A tall burner case tilts between two supports, and this is the one on its left. Annual quantity: 200.

The datum is the axis of an M8 screw, at the top of the 19 mm round pillar that the part stands on. The case's outer wall is 13.5 mm to the left, and the part's upright must stay outside it, within the next 23 mm. The tilt axis is 116 mm behind and 233 mm above the datum. There, an M8 pivot screw comes out through the wall, and a nut can go on outside.

A cross tube, 31.75 mm deep and 19.05 mm high, butts against the upright's inner face, 13.9 mm left of the datum. Its centre is 88 mm behind and 96.5 mm above. It will be welded on.

The pivot brings 140 N down and 40 N fore and aft. The part gets hot and greasy.

The pillar lies inside the line of the case's wall and the pivot outside it, so the part needs a flat upright and a foot turned inward. One bend in 4.76 mm stainless 304 does that, and the sheet welds to the cross tube. The upright leaves 0.4 mm beside the tilting wall.

The foot is 40 mm long and 34 mm wide, with a 9 mm hole for the M8 screw. The hole's edge is only 3.4 mm from the bend, where the usual least is two thicknesses, 9.5 mm. Cut in the flat, it would be pulled oval, so it is drilled after bending, from below the foot. From it the upright climbs to the rear, passes the cross tube and ends around the pivot.

Its narrowest place, just below the tube, is about 21 mm wide. There the two loads add up to some 12 N m, which over 360 mm³ gives 33 MPa, even with no help from the tube.

The pivot hole is tapped M8. As 4.76 mm holds fewer than four turns, the nut outside locks the screw.

The model, in CadQuery:

```python
"""Left bracket. x runs right, y to the rear and z up; the brief's datum is at (263.5, 572, 135)."""

import math
import cadquery as cq

STRAP = 4.76
BEND_R = 6
CLEAR = {8: 9}
FRAME_TOP = 107
FRAME_X, BRACKET_FOOT_Y, BRACKET_SPACER = 263.5, 572, 28
BRACKET_Z = FRAME_TOP + BRACKET_SPACER
COOKER_X = 250
TILT_Y = 688
TILT_Z = 368
PIVOT_GAP = 0.4
BRACKET_X = COOKER_X - PIVOT_GAP - STRAP  # its outer face
TIE = (31.75, 19.05)
TIE_LOW = 222
TIE_TOP = TIE_LOW + TIE[1]

y0, y1 = BRACKET_FOOT_Y - 20, BRACKET_FOOT_Y + 20
outer_r = BEND_R + STRAP
bend_x, bend_z = BRACKET_X + outer_r, BRACKET_Z + outer_r  # centre of the bend

# The upright starts at the top of the bend: (y, z), and a corner radius if there is one
upright = [
    (y0, bend_z),
    (y1 + 8 + 2 * outer_r / 14, bend_z),
    (y1 + 10, BRACKET_Z + 14),
    (655, 196, 30),
    (702, 214, 8),
    (704, TILT_Z + 16, 12),
    (671, TILT_Z + 16, 12),
    (642, TIE_TOP + 20, 20),
    (642, 211, 3),
    (606, 206, 10),
    (y0, BRACKET_Z + 14),
]
bracket = (
    cq.Workplane("YZ", origin=(BRACKET_X, 0, 0))
    .polyline([p[:2] for p in upright])
    .close()
    .extrude(STRAP)
)
for p in upright:
    if len(p) > 2:
        corner = cq.selectors.NearestToPointSelector((BRACKET_X + STRAP / 2, p[0], p[1]))
        bracket = bracket.edges("|X").edges(corner).fillet(p[2])

# The bend and the foot
c45 = math.sqrt(0.5)
foot = (
    cq.Workplane("XZ", origin=(0, y1, 0))
    .moveTo(BRACKET_X, bend_z)
    .threePointArc((bend_x - outer_r * c45, bend_z - outer_r * c45), (bend_x, BRACKET_Z))
    .lineTo(BRACKET_X + 34, BRACKET_Z)
    .lineTo(BRACKET_X + 34, BRACKET_Z + STRAP)
    .lineTo(bend_x, BRACKET_Z + STRAP)
    .threePointArc((bend_x - BEND_R * c45, bend_z - BEND_R * c45), (BRACKET_X + STRAP, bend_z))
    .close()
    .extrude(y1 - y0)
    .edges("|Z")
    .edges(">X")
    .fillet(6)
)
bracket = bracket.union(foot)

pivot_hole = (
    cq.Workplane("YZ", origin=(BRACKET_X, TILT_Y, TILT_Z)).circle(8 / 2).extrude(STRAP)  # M8
)
# drilled after bending: 3.4 from the bend, a hole cut in the flat would be pulled oval
screw_hole = (
    cq.Workplane("XY", origin=(FRAME_X, BRACKET_FOOT_Y, BRACKET_Z))
    .circle(CLEAR[8] / 2)
    .extrude(STRAP)
)

result = bracket.cut(pivot_hole).cut(screw_hole)
```
